We need a mount for the rear swivel castors of a floor scrubber, two to a machine and 400 a year. It sits under a flat steel floor plate and holds the castor's top plate 32 mm below that plate's underside. The castor's plate is 100 mm long fore and aft and 85 wide. Four M8 bolts hold it, 80 mm apart fore and aft and 60 across, centred on the swivel. They go in from below, and once the mount is in place nobody can hold a nut from above. On uneven ground one castor can take 1,100 N, and its wheel touches the floor 38 mm off the swivel axis, in any direction. Dirty water splashes it all day.

The job is a 32 mm spacer with a flat face for four bolts. A solid block would be heavy, and a flat plate on four posts means more pieces to weld. One folded channel does it: 4.76 mm S235, laser-cut, two bends of 5 mm inside radius, open side up, with both legs welded to the floor plate.

It is 100 mm wide and 110 long. Its flat is 80 mm wide between the bends, so the castor's 85 mm plate bears over nearly its whole width. The four holes are 9 mm for M8. Inside there is 27 mm of height, enough for nuts welded over the holes beforehand, which settles the access problem.

The trailing wheel tries to tip the bracket with 1,100 × 38 = 42 N m. Across legs 95 mm apart that is a pair of 440 N forces, light work for welds 110 mm long. Powder coat goes on with the frame.

CAD program (CadQuery, mm):

```python
"""Castor bracket."""

import cadquery as cq

MID = 4.76
FLOOR_Z = 160
CASTOR_H = 128
CASTOR_HOLES = (60, 80)
CASTOR_HALF = 50

height = FLOOR_Z - CASTOR_H

inside = (
    cq.Workplane("XY", origin=(0, 0, MID))
    .box(2 * (CASTOR_HALF - MID), 110, height, centered=(True, True, False))
    .edges("|Y and <Z")
    .fillet(5)
)

bracket = (
    cq.Workplane("XY")
    .box(2 * CASTOR_HALF, 110, height, centered=(True, True, False))
    .edges("|Y and <Z")
    .fillet(5 + MID)
    .cut(inside)
    .faces("<Z")
    .workplane(origin=(0, 0, 0))
    .rarray(*CASTOR_HOLES, 2, 2)
    .hole(2 * 4.5)
)

result = bracket
```
